Two orders travel in one delivery robot, one above the other. Please design what parts them. It carries 75 N of food and drink, and staff take it out by hand to clean the cabin.

Measured from the cabin's mouth, the space is 332 deep, 310 wide at the mouth and 303 at the rear, with rear corners of radius 100. The liner has a ledge 5 mm wide along each side and one of only 1 mm at the rear; the front is open. The ledges rise 0.6 degrees to the rear. Goods below and above need the height, so keep it thin. Expect spills and daily wiping. Requirement: 2,000 a year.

The ledges hold a flat plate, so I laser-cut one from 5052 aluminium and anodise it for daily wiping. It is light enough to lift with one hand, at about 0.8 kg. The laser leaves all its cut edges sharp, and hands grip them daily: I round the two front corners to a radius of 5 mm, and have every edge deburred and broken by about 0.5 mm before anodising.

The outline follows the liner with 0.7 mm of play, so it drops in without tools and always rests on at least 3.1 mm of each side ledge, the broken edge taken off. The 1 mm rear ledge hardly counts, so I treat the plate as spanning 300 mm from side to side.

At 3 mm thickness, 75 N spread over it makes 75 x 300/8 = 2.8 N m. That is 6 MPa, and the middle sags about 0.5 mm. At 2 mm it would sag about 1.7 mm, which shows at the open front edge.

A slot of 70 x 20 mm near the front would take the fingers for lifting it out. But the plate slopes down to the front with its ledges, so a spilled drink would run into this slot and drip on the order below. I therefore leave the plate whole: fingers can lift the open front edge from below. The plate has no rim, so a spill still runs off that edge, but there it falls at the cabin's mouth.

CAD program (build123d, mm):

```python
"""Shelf."""

import math
from build123d import *

LEAST_DRAFT = 0.6
MOUTH_Y = -131
BAY_REAR_Y = 201
BAY_HALF = 155
BAY_CORNER = 100
SHELF_T = 3
FRONT_R, EDGE_BREAK = 5, 0.5  # hands grip the plate daily


def tan(degrees):
    return math.tan(math.radians(degrees))


def outline(*corners):
    """A flat face through corners (x, y) or (x, y, radius)."""
    points, spans = [Vector(c[0], c[1]) for c in corners], []
    for k, corner in enumerate(corners):
        p, r = points[k], corner[2] if len(corner) > 2 else 0
        u, v = (points[k - 1] - p).normalized(), (points[(k + 1) % len(points)] - p).normalized()
        half = math.radians(u.get_angle(v)) / 2
        spans.append((p + u * r / math.tan(half), p + (u + v).normalized() * (r / math.sin(half) - r), p + v * r / math.tan(half)) if r else (p,))
    edges = []
    for a, b in zip(spans, spans[1:] + spans[:1]):
        edges += [Edge.make_three_point_arc(*a)] if len(a) > 1 else []
        edges += [Edge.make_line(a[-1], b[0])] if (a[-1] - b[0]).length > 1e-6 else []
    face = Face(Wire(edges))
    return face if face.normal_at().Z > 0 else -face


def symmetric(*half):
    """The outline of which half is the right side, from the bottom up."""
    return outline(*half, *[(-c[0], *c[1:]) for c in half[::-1] if c[0]])


def bay_plan(g, front=MOUTH_Y - 10, rear=BAY_REAR_Y):
    half = lambda y: BAY_HALF + g - (y - MOUTH_Y) * tan(LEAST_DRAFT)
    return symmetric((half(front), front), (half(rear + g), rear + g, BAY_CORNER + g))


with BuildPart() as shelf:
    with BuildSketch() as plan:
        add(Pos(0, -MOUTH_Y) * bay_plan(-0.7, MOUTH_Y + 1))
        fillet(plan.vertices().sort_by(Axis.Y)[:2], FRONT_R)
    extrude(amount=SHELF_T)
    chamfer(shelf.edges().filter_by(Axis.Z, reverse=True), EDGE_BREAK)  # deburred and broken before anodising

result = shelf.part
```
